This part is the sound lining inside the wider leaf of a generator house's double door. Four leaves per set make 1,200 a year.

Measure x from the hinge axis, z from half height and depth from the skin's inner face.

- **Leaf:** a steel tray with end flanges at z ±1,069. Return lips at depth 62 leave it open from x 25 to 788.
- **Rails:** two are welded across the opening at depth 64, covering z 923 to 980 and -1,007 to -950. They are in place before the lining.
- **Hinge screws:** four 4.8 mm tips stand 8 mm in, at x 26, z ±678 and ±722.
- **Latch:** centred at x 722, z 0. Its ring nut, 116 mm across, goes on from inside after the lining.

The leaf is swung by hand. Outdoor air reaches 40 °C, and an exhaust pipe passes about 0.45 m from one leaf's top corner.

The rails decide the material. They leave 1,873 mm between them, but the lining should cover nearly the whole leaf. A soft foam slab can be bowed in behind them, which a stiff board of that length cannot. Foam also absorbs sound and adds little weight to the door.

The slab is 751 x 2,128 x 50 mm, sawn from stock and glued to the skin. It leaves 5 mm at each end flange and 14 mm in front of the rails. Its width passes between the return lips with 6 mm on each side. The hinge-side edge, at x 31, clears the screw tips by 2.6 mm.

A routed hole of 120 mm lets the latch's 116 mm ring nut reach the skin, with 2 mm all round. The hole just touches the slab's free edge at x 782, so the foam thins to nothing there and may tear open. The glue holds both sides of it.

The grade must be flame-retardant, and the corner nearest the exhaust pipe needs a temperature check at full load.

The part in OpenSCAD (millimetres):

```openscad
// Wide leaf lining. y runs inward from the hinge axis: the skin's inner face, depth 0, is at y = 9.

$fn = 96;

SHEET = 2;  // 14 gauge
OPENING_H = 2150;
LINING_T = 50;
LINING_EDGE = 25;
DOOR_GAP = 3;
DOOR_H = OPENING_H - 8;
DOOR_D = 66;
LEAF_W = 807;  // hinged at the left
HINGE_OUT = 7;
HINGE_HOLES = [[26, -22], [26, 22]];
DOOR_BACK = HINGE_OUT + DOOR_D;
LATCH_EDGE = 88;
DISH_D = 120;

latch_x = DOOR_GAP + LEAF_W - LATCH_EDGE;
skin = HINGE_OUT + SHEET;

module block(x0, x1, y0, y1, z0, z1) {
    translate([x0, y0, z0])
        cube([x1 - x0, y1 - y0, z1 - z0]);
}

difference() {
    block(HINGE_HOLES[0][0] + 5, LEAF_W - LINING_EDGE,
          skin, skin + LINING_T,
          7 - DOOR_H / 2, DOOR_H / 2 - 7);

    // The dish is tangent to the lining's edge: a flat faces it, not a corner,
    // so that the wall stays closed.
    translate([latch_x, 0, 0])
        rotate([-90, 0, 0])
            rotate(180 / $fn)
                cylinder(d = DISH_D, h = DOOR_BACK);
}
```
